Over a bridge's wind barrier, an inspection robot carries its control box on a hoop of two parallel aluminium tubes. They are 60 mm in diameter with their axes 310 mm apart. Each rises straight, bends over the barrier in a half circle of 410 mm radius to its axis, and comes down straight; five of a hoop's ten ties sit in the bend. Slanting ties between them, leaning left and right in turn, keep the pair from racking when the wind blows along the bridge. Each tie has 253 mm of the tubes' length to itself and takes about 1 kN of push or pull. Where two ties meet at a tube, a welder must get round each end. Twenty are needed a year, and they are in plain sight in salt air.

At 1 kN almost any bar is strong enough: a solid 22 mm round sees under 3 MPa. The ends matter more. A saw gives a flat mitre, and the tube is round, so the gap at the bar's edge is 30 − √(30² − 11²) = 2 mm. A fillet weld fills that, and no notching is needed.

That holds on the straight legs. In the bend a straight tie cuts the corner: laid between points on the tubes' axes, its ends sit 410 − √(390² + 107²) = 6 mm inside them, and the gap at the inner edge grows to about 5 mm, too much for a fillet. So the five ties there must be set 6 mm further out from the bend's centre before they are tacked. That centres their ends on the tubes and brings the gap back to about 2 mm, with the same piece.

The clear space between the tubes is 250 mm. I let the tie advance 213 mm along them and not the full 253, which makes it 329 mm long on its axis and slants it by 40.5°. Neighbouring ends then sit 40 mm apart at their middles. Each slanted cut is 29 mm long, so 11 mm stays free for the weld.

Both mitres are parallel, so one saw setting cuts every piece. The bar is 6063-T6, which welds readily and anodises evenly.

The model, in build123d:

```python
"""Hoop lace."""

import math
from build123d import *

SEAM = 0.2  # welding gap between curved faces
HOOP_D = 60
HOOP_R = 410
HOOP_Y = 155
LACE_D, ARCH_LACES = 22, 5
LACE_STEP = 2 * HOOP_R * math.sin(math.pi / 2 / ARCH_LACES)
LACE_SPAN = 2 * HOOP_Y - HOOP_D - SEAM
LACE_RUN = LACE_STEP - 40  # the ends of neighbours stand apart for their welds
LACE_L, LACE_ANGLE = math.hypot(LACE_SPAN, LACE_RUN), math.degrees(math.atan2(LACE_RUN, LACE_SPAN))

with BuildPart() as lace:
    Cylinder(LACE_D / 2, LACE_L + 2 * LACE_D)
    for e, keep in ((-1, Keep.TOP), (1, Keep.BOTTOM)):
        split(bisect_by=Plane((0, 0, e * LACE_L / 2), z_dir=(-math.tan(math.radians(LACE_ANGLE)), 0, 1)), keep=keep)

result = lace.part
```
